One lengthwise half of a pen-like suction handle, closed for good on its counterpart at z = 0; a 5 mm silicone hose runs through along x, at y = 0, with x in mm from the pipette-tip end. Between them the halves hold a nose bush (8.4 mm square on its corner at x 70 to 73, 8.4 mm round at 114 to 119), a lever on 3 mm axles, 13.6 mm long overall, at x 137, y 5, its 6.4 mm spring on a foot at x 125, y 4.1, and the hose's anvil at x 159, y −2.5. From x 204 enters a knob's 9 mm shank, whose 3 mm thick lug at 195 to 199.5 limits it to half a turn and which a sprung 3 mm ball at 180 holds. The lever takes 60 N on an arm of 59 mm, and lands 17 mm ahead of its axles; the knob takes 1 N m; steam reaches 121 °C; 3,000 a year.

Bush, lever, springs and knob have to be laid into one open half, so the seats are ribs and bosses that rise from a 2 mm wall to the split. Injection moulding forms them in one piece with the outside. PP-GF30 bears the steam, is stiffer than plain PP and can be welded to the other half. Five 2 mm pegs line the halves up.

The lever's landing is the hardest load: 60 × 59 / 17 gives about 210 N, shared by both halves. A 2.5 mm thick arch over the hose takes it, and its strength needs a test.

For the knob, a rib 2.2 mm thick ends 1.5 mm short of the split. The 3 mm lug lands on it on either side, half a turn apart. At a radius of about 6.5 mm, 1 N m presses with some 150 N, also to be tested.

The ball and its spring drop into a pocket that opens toward the split. A ramp behind the anvil leads the hose over it during threading, and a fin below stops the finger.

The model, in build123d:

```python
"""Far shell."""

from functools import cache
from math import radians, tan
from build123d import *

DRAFT = 1                                                   # degrees, on moulded walls
CUT, UP = Mode.SUBTRACT, (Align.CENTER, Align.CENTER, Align.MIN)
LEVER_SPRING = (0.9, 6.4, 6.5, 16.8, 11.8)                  # 15 N at the jaw, 8 N at most under the finger
HANDLE = [(70, -8.5, 8.5, 8.4), (93, -9.5, 9.2, 9), (118, -10.4, 10, 9.7), (138, -11, 12, 10.4), (152, -11.5, 14.8, 11.1),
          (166, -12.5, 16.2, 11.8), (178, -14.6, 16.2, 12), (189, -16.2, 15.4, 12), (198, -14.8, 13.4, 11.5), (204, -10.8, 10.6, 10.4)]  # x, bottom, top, half width
FRONT, REAR, WALL = HANDLE[0][0], HANDLE[-1][0], 2
CROWN_X, CROWN_Y, CROWN_WALL, THUMB_SLOPE = 159, 15.5, 1.8, 11.5  # a flat for the thumb rises from the lever's slot to the crown
FIN_X, FIN_Y, FIN_W = 188, -19.3, 10
SUCTION_D = 5
WAY_D = 5.8
RIB_T = 1.2
PIVOT = (137, 5)
AXLE_D = 3
AXLE_L = 13.6
SPRING_X, SPRING_Y, BRIDGE_Y = 125, 4.1, 4.8
JAW_X = 159
JAW_R = 1.2
RAMP = 22
BUSH_D = 8.4
BUSH_GRIP = 0.06
FRONT_WALL, BUSH_SEAT, BUSH_END = 3, 114, 119
SLOT_X = (118.5, 143)
SLOT_W = 9.8
SHANK_D = 9
CAM_X = 165
LUG_X = 195.3
LUG_T = 3
BEARING_X = 170.5
DETENT_X = 180
BALL_D = 3
POCKET_Z = 10.5
PEGS, PEG_D = [(92, -6.8), (106, 6.9), (135, -7.9), (180, 12.3), (186, -12.8)], 2


def turned(*points, mode=Mode.ADD):
    """Revolves the outline (radius, height) about Z; a third number rounds that corner."""
    with BuildSketch(Plane.XZ) as outline:
        Polygon(*[p[:2] for p in points], align=None)
        for p in points:
            if len(p) > 2:
                fillet(outline.vertices().sort_by_distance((p[0], p[1], 0))[0], p[2])
    return revolve(outline.sketch, Axis.Z, mode=mode)


def lofted(rows, wall=0):
    """A smooth body along x through elliptical sections (x, bottom, top, half width), less a wall."""
    lines = [Edge.make_spline([Vector(row[0], row[k]) for row in rows]) for k in (1, 2, 3)]
    rims = []
    for i in range(25):
        x = rows[0][0] + (rows[-1][0] - rows[0][0]) * i / 24
        y0, y1, half = (line.distance_to_with_closest_points(Edge.make_line((x, -50), (x, 50)))[1].Y for line in lines)
        across = Plane((x, (y0 + y1) / 2, 0), x_dir=(0, 1, 0), z_dir=(1, 0, 0))
        rims.append(Wire([Edge.make_ellipse((y1 - y0) / 2 - wall, half - wall, across, a, a + 180) for a in (90, 270)]))
    return Solid.make_loft(rims)


def web(*points, taper=-DRAFT, mode=Mode.ADD):
    """A rib of that outline across both shells, thinnest where they part; with a positive taper, a window."""
    with BuildSketch() as plan:
        Polygon(*points, align=None)
    extrude(plan.sketch, 13, both=True, taper=taper, mode=mode)


def block(x0, x1, y0, y1, taper=-DRAFT, mode=Mode.ADD):
    web((x0, y0), (x1, y0), (x1, y1), (x0, y1), taper=taper, mode=mode)


def crown(y):
    """Cuts away what stands over the flat crown at y, and over the thumb's flat before it."""
    low = y - (CROWN_X - PIVOT[0]) * tan(radians(THUMB_SLOPE))
    web((PIVOT[0], low), (CROWN_X, y), (REAR, y), (REAR, 30), (PIVOT[0], 30), mode=CUT)


def along_x(d, x0, x1, mode=Mode.ADD):
    with Locations(Pos(x0, 0, 0) * Rot(0, 90, 0)):
        Cylinder(d / 2, x1 - x0, align=UP, mode=mode)


def lever_slot():
    with BuildPart() as slot:
        with BuildSketch():
            Polygon((SLOT_X[0], BRIDGE_Y + 0.3), (PIVOT[0] - 6, BRIDGE_Y + 0.3), (PIVOT[0] - 6, 1), (SLOT_X[1], 1), (SLOT_X[1], 20), (SLOT_X[0], 20), align=None)
        extrude(amount=SLOT_W / 2, both=True, taper=3)
    return slot.part


def bush_neck(less=0):
    """The square by which the shells key the nose bush; it stands on a corner."""
    with BuildPart() as neck:
        with BuildSketch(Plane.YZ.offset(FRONT)):
            RectangleRounded(BUSH_D - less, BUSH_D - less, 2.4 - less / 2, rotation=45)
        extrude(amount=FRONT_WALL + 0.1 + less)
    return neck.part


@cache
def handle():
    """Both shells as one body."""
    with BuildPart() as room:                               # inside
        add(lofted(HANDLE, WALL))
        block(FRONT + FRONT_WALL, REAR - 2.5, -30, 30, DRAFT, Mode.INTERSECT)
        crown(CROWN_Y - CROWN_WALL)
        arch, floor, anvil = SLOT_X[0] + 1, -WAY_D / 2, -SUCTION_D / 2
        ramp = (CAM_X - 1, anvil - (CAM_X - 1 - JAW_X - JAW_R) * tan(radians(RAMP)))
        block(BUSH_SEAT, BUSH_SEAT + 1.5, -20, 20, mode=CUT)                           # the bush's rear seat
        web((arch, BRIDGE_Y), (arch, -floor), (SPRING_X + 2.5, -floor), (SPRING_X + 5.5, SPRING_Y), (SPRING_X + 5.5, BRIDGE_Y),
            taper=-0.6, mode=CUT)                                                      # the spring's bridge, which leads the hose under it
        block(arch, arch + 2.5, floor - RIB_T, BRIDGE_Y, -0.6, CUT)                    # its arch, where the lever lands
        block(arch, JAW_X, floor - RIB_T, floor, -0.6, CUT)                            # floor and side rails of the hose's way
        block(arch, JAW_X - 4, 0.5 - RIB_T, 0.5, -0.6, CUT)
        web((JAW_X - JAW_R, anvil), (JAW_X - JAW_R, -20), (JAW_X + 0.6, -20), (JAW_X + 0.6, anvil - 1.6), (ramp[0], ramp[1] - RIB_T), ramp,
            (JAW_X + JAW_R, anvil), taper=-0.6, mode=CUT)                              # anvil, with a ramp that leads the hose over it
        block(BEARING_X, BEARING_X + 1.5, -20, 20, mode=CUT)                           # the knob's front bearing
        with BuildSketch():
            with Locations(PIVOT):
                Circle(AXLE_D / 2 + 1.6)
        extrude(amount=13, both=True, taper=-DRAFT, mode=CUT)
        with BuildSketch():
            with Locations(*PEGS):
                Circle(PEG_D / 2 + 1.2)
        extrude(amount=13, both=True, taper=-DRAFT, mode=CUT)
    with BuildPart() as body:
        add(lofted(HANDLE))
        block(FRONT + 0.01, REAR - 0.01, -30, 30, DRAFT, Mode.INTERSECT)
        crown(CROWN_Y)
        with BuildSketch():                                 # finger stop, on which it lies
            Polygon((FIN_X - 9, -13.6), (FIN_X - 2.5, FIN_Y), (FIN_X + 2.5, FIN_Y), (FIN_X + 4.5, -13.6), align=None)
            fillet(vertices().group_by(Axis.Y)[0], 2)
        extrude(amount=FIN_W / 2, both=True, taper=2)
        with Locations((REAR - 1.8, 0, -10.4), (REAR - 1.8, 0, 10.4)):                 # index marks for the knob
            Sphere(1.1)
        add(room.part, mode=CUT)
        add(lever_slot(), mode=CUT)
        with Locations(Pos(SPRING_X, SPRING_Y) * Rot(-90, 0, 0)):                      # the spring's seat
            Cylinder(LEVER_SPRING[1] / 2 + 0.2, 2, align=UP, mode=CUT)
        add(bush_neck(BUSH_GRIP), mode=CUT)
        along_x(BUSH_D - BUSH_GRIP, BUSH_SEAT - 1, BUSH_END, CUT)
        with BuildSketch(Plane.XZ):                         # the hose's way through arch and rails flares toward the jaw
            Polygon((BUSH_END, 0), (JAW_X - 3, 0), (JAW_X - 3, WAY_D), (JAW_X - 12, WAY_D / 2), (BUSH_END, WAY_D / 2), align=None)
            mirror(about=Plane.XZ)
        extrude(amount=WAY_D / 2 + 0.05, both=True, mode=CUT)
        along_x(SHANK_D + 0.3, BEARING_X - 1, REAR, CUT)
        with Locations(PIVOT):
            Cylinder(AXLE_D / 2 + 0.15, AXLE_L + 0.4, mode=CUT)
    return body.part


with BuildPart() as stop:                               # a rib ends the turn of the knob's lug both ways, and a boss holds the detent
    block(LUG_X, LUG_X + 2.2, -20, 20)
    with Locations((DETENT_X, 0, -13)):
        Cone(BALL_D / 2 + 1.5, BALL_D / 2 + 1.3, 13, align=UP)
    add(lofted(HANDLE, WALL / 2), mode=Mode.INTERSECT)
    split(bisect_by=Plane.XY.offset(-LUG_T / 2), keep=Keep.BOTTOM)
    along_x(SHANK_D + 0.6, BEARING_X, REAR, CUT)
with BuildPart() as peg:
    turned((0, 0), (PEG_D / 2, 0), (PEG_D / 2, 1.4), (PEG_D / 2 - 0.35, 2), (0, 2))
with BuildPart() as shell:
    add(handle())
    split(bisect_by=Plane.XY, keep=Keep.BOTTOM)
    add(stop.part)
    with Locations((DETENT_X, 0, -POCKET_Z)):
        Cone(BALL_D / 2 + 0.08, BALL_D / 2 + 0.18, POCKET_Z, align=UP, mode=CUT)
    with Locations(*PEGS):
        add(peg.part)

result = shell.part
```
